Design the body of a centrifuge rotor: it carries 30 tubes in one ring at 14,000 rpm. Tubes: body 10.8 mm, rim 13 mm, 39 mm under it, 3.75 g full; tips at 82 mm radius or more.

Heights are from the flat underside that bears on the hub sleeve's 44 mm flange.
- Sleeve: 22.04 mm, pressed 10 mm up.
- Clamp nut: 10 mm pilot; 18.5 mm collar on an 18 mm washer, seated at 16.7. Clamp 6.4 kN.
- Retainer: M20 x 1, 6 mm long, its 24 mm flange at 33.7.
- Lid: lands at 23.2 in a 157.5 mm register, on a 150 x 2 O-ring.
- Ring below, 65 mm across: four M4 screws on a 53 mm circle, entering 4.5 mm.

Room: 220 mm across, down to -18. Lifted by hand: 1.15 kg maximum for the whole rotor without tubes, of which the other pieces take 0.15 kg. Leaks stay inside. Chamber -11 to 40 C; autoclaved at 121 C. 3,000 a year.

Each full tube pulls with up to about 770 N, and the body's own mass adds to the stress, so I want strength at low weight: 7075-T6. A die forging saves most of the chips that a 200 mm bar blank would make. It is turned on both sides, then bored in a tilted jig.

The bores lie at 45 degrees on a 133 mm circle. Tube rims clear each other by 0.9 mm, round tips reach 95.6 mm, and the drill's flank passes 21 mm clear of the post. The skirt follows the bores with 2.2 mm of wall, which thins to 1.7 mm at their bottom corners, and ends in a nose of 7.7 mm radius; the underside is hollow to save mass. With a web that is flat all the way out, it would not save enough: 370 cm³ at 2.81 g/cm³ make a body of 1.04 kg and a rotor of 1.19 kg, 0.04 kg over the limit. So the flat underside is cut 1.5 mm higher from 34 mm radius outwards, clear of the ring; that takes off 0.044 kg and leaves 6.9 mm of web. The body then weighs 0.994 kg and the rotor 1.144 kg, 6 g under the limit. The root of the step is rounded to R1, as the web is under tension at speed. Bore bottoms are blunted to R0.5 against a sharp notch.

Bores and M4 holes are blind to hold leaks. The O-ring groove is 1.6 mm deep, for 20% squeeze. Below the rim band, a neck 3 mm deep is there for the fingertips; its grip is to be tested.

CAD program (CadQuery, mm):

```python
"""Rotor body. z = 0 is the bottom of the nose; the brief's heights count from WEB_Z, 15 mm above it."""

from math import cos, radians, sin, tan

import cadquery as cq

PLACES, BORE_ANGLE, MOUTH_R = 30, 45, 66.5
BORE_D, BORE_LEAD = 11, 0.5
BORE_DEPTH = 39.8  # a round-bottomed tube 39 long under its rim seats on the rim
BORE_POINT, BORE_TIP = 118, 0.5
BORE_STRAIGHT = BORE_DEPTH - BORE_D / 2 / tan(radians(BORE_POINT / 2))
SIN, COS, TAN = (f(radians(BORE_ANGLE)) for f in (sin, cos, tan))
NOSE, NOSE_ALONG = 7.7, 34
NOSE_R = MOUTH_R + NOSE_ALONG * SIN
MOUTH_Z = NOSE + NOSE_ALONG * COS
WEB_Z, WEB_BLEND, DISH_ANGLE = 15, 8, 37  # the underside: a flat web, and a cone down to the nose
STEP_R, STEP_Z, STEP_ROOT = 34, 16.5, 1  # outside the ring below, the web is cut higher to save 44 g
NOSE_OUT = (NOSE_R + NOSE * COS, NOSE + NOSE * SIN)
NOSE_IN = (NOSE_R - NOSE * sin(radians(DISH_ANGLE)), NOSE - NOSE * cos(radians(DISH_ANGLE)))
RIM_R, RIM_Z, RIM_BAND, RIM_ROUND, LEDGE_Z = 80.5, 40.7, 5.5, 1, 38.2
NECK_BLEND = 2.5
GROOVE_R = 77.5
GROOVE_W = 2.5
GROOVE_DEPTH = 1.6  # a lid on the ledge squeezes the cord 20% with 270 N; the groove is then 79% full
LIP_R, GROOVE_Z, BAND_Z = GROOVE_R + GROOVE_W / 2, LEDGE_Z - GROOVE_DEPTH, RIM_Z - RIM_BAND
FLOOR_Z, FLOOR_BLEND, MOUND_R, MOUND_Z = 23.4, 6, 34, 27
POST_D, POST_Z, FOOT_D, FOOT_BLEND = 24, 48.7, 29.5, 2.5
SECTORS, LINE_START, LINE_FROM, LINE_TO, LINE_ROUND, LINE_DEPTH = 6, 18, 34.5, 55, 0.5, 0.15
SEAT_D, SEAT_ROOT, SEAT_Z, GUIDE_D, SHOULDER_Z, CHAMBER_D = 22, 1, 25.5, 10.5, 31.7, 19
EDGE, ROOT = 0.3, 0.5
CAP_THREAD = 20
POST_THREAD_L = 8
SCREWS, SCREW_R, SCREW_START = 4, 26.5, 45
SCREW_D = 4
TAP_DEPTH = 5.6
TAP_DRILL = 3.3
TAP_DRILL_DEPTH = 7.4


def slope_r(z):
    """Radius at height z of the face that the bores open on."""
    return MOUTH_R + (z - MOUTH_Z) / TAN


def skirt_r(z):
    """Radius at height z of the skirt's outer cone."""
    return NOSE_OUT[0] - (z - NOSE_OUT[1]) * TAN


def dish_r(z):
    """Radius at height z of the skirt's inner cone."""
    return NOSE_IN[0] - (z - NOSE_IN[1]) / tan(radians(DISH_ANGLE))


def body_section():
    """Half section of the turned body: x is the radius, y the height."""
    web, floor, foot = (dish_r(STEP_Z), STEP_Z), (slope_r(FLOOR_Z), FLOOR_Z), (FOOT_D / 2, MOUND_Z)
    neck = (skirt_r(BAND_Z), BAND_Z)
    outline = (
        cq.Workplane("XY")
        .polyline([
            NOSE_OUT, neck, (RIM_R, BAND_Z), (RIM_R, RIM_Z), (LIP_R, RIM_Z),
            (LIP_R, GROOVE_Z), (LIP_R - GROOVE_W, GROOVE_Z), (LIP_R - GROOVE_W, LEDGE_Z),  # seal groove
            (slope_r(LEDGE_Z), LEDGE_Z), floor, (MOUND_R, FLOOR_Z), foot, (POST_D / 2, POST_Z),
            (CHAMBER_D / 2, POST_Z), (CHAMBER_D / 2, SHOULDER_Z), (GUIDE_D / 2, SHOULDER_Z),
            (GUIDE_D / 2, SEAT_Z), (SEAT_D / 2, SEAT_Z), (SEAT_D / 2, WEB_Z),
            (STEP_R, WEB_Z), (STEP_R, STEP_Z), web, NOSE_IN,
        ])
        .threePointArc((NOSE_R, 0), NOSE_OUT)
        .close()
    )
    section = cq.Sketch().face(outline.val())
    for corner, radius in (
        (web, WEB_BLEND),
        ((STEP_R, STEP_Z), STEP_ROOT),
        (floor, FLOOR_BLEND),
        (foot, FOOT_BLEND),
        (neck, NECK_BLEND),
        ((RIM_R, RIM_Z), RIM_ROUND),
        ((SEAT_D / 2, SEAT_Z), SEAT_ROOT),
        ((CHAMBER_D / 2, SHOULDER_Z), ROOT),
    ):
        section.reset().vertices(cq.selectors.NearestToPointSelector((*corner, 0))).fillet(radius)
    for corner, size in (
        ((SEAT_D / 2, WEB_Z), 2 * EDGE),
        ((LIP_R, RIM_Z), EDGE),
        ((RIM_R, BAND_Z), EDGE),
        ((STEP_R, WEB_Z), EDGE),
    ):
        section.reset().vertices(cq.selectors.NearestToPointSelector((*corner, 0))).chamfer(size)
    return section.reset()


def tube_bore():
    """One bore with its lead-in, down from the middle of its mouth."""
    r = BORE_D / 2
    lean = radians(90 - BORE_POINT / 2)
    tip_z = -BORE_DEPTH + BORE_TIP / cos(lean)  # centre of the rounded tip
    return (
        cq.Workplane("XZ")
        .moveTo(0, tip_z - BORE_TIP)
        .threePointArc(
            (BORE_TIP * sin(lean / 2), tip_z - BORE_TIP * cos(lean / 2)),
            (BORE_TIP * sin(lean), tip_z - BORE_TIP * cos(lean)),
        )
        .lineTo(r, -BORE_STRAIGHT)
        .lineTo(r, -BORE_LEAD)
        .lineTo(r + 2 * BORE_LEAD, BORE_LEAD)
        .lineTo(0, BORE_LEAD)
        .close()
        .revolve(360, (0, 0), (0, 1))
    )


def sector_line():
    """One round-bottomed line along x, sunk into the plane z = 0."""
    length = LINE_TO - LINE_FROM
    mid = LINE_ROUND * sin(radians(45))
    return (
        cq.Workplane("XZ")
        .moveTo(-LINE_ROUND, 0)
        .threePointArc((-mid, mid), (0, LINE_ROUND))
        .lineTo(length, LINE_ROUND)
        .threePointArc((length + mid, mid), (length + LINE_ROUND, 0))
        .close()
        .revolve(360, (0, 0), (1, 0))
        .translate((0, 0, LINE_ROUND - LINE_DEPTH))
    )


body = cq.Workplane("XZ").placeSketch(body_section()).revolve(360, (0, 0), (0, 1))

# thread for the retainer
body = body.cut(cq.Workplane("XY", origin=(0, 0, POST_Z)).circle(CAP_THREAD / 2).extrude(-POST_THREAD_L))

bore = tube_bore().rotate((0, 0, 0), (0, 1, 0), -BORE_ANGLE).translate((0, 0, MOUTH_Z)).val()
body = body.cut(
    cq.Workplane("XY").polarArray(MOUTH_R, 0, 360, PLACES).eachpoint(lambda loc: bore.moved(loc))
)

# lines that part the places into fives
line = sector_line().translate((0, 0, FLOOR_Z)).val()
body = body.cut(
    cq.Workplane("XY").polarArray(LINE_FROM, LINE_START, 360, SECTORS).eachpoint(lambda loc: line.moved(loc))
)

screws = cq.Workplane("XY", origin=(0, 0, WEB_Z)).polarArray(SCREW_R, SCREW_START, 360, SCREWS)
body = body.cut(screws.circle(SCREW_D / 2).extrude(TAP_DEPTH))
screws = cq.Workplane("XY", origin=(0, 0, WEB_Z)).polarArray(SCREW_R, SCREW_START, 360, SCREWS)
body = body.cut(screws.circle(TAP_DRILL / 2).extrude(TAP_DRILL_DEPTH))

result = body
```
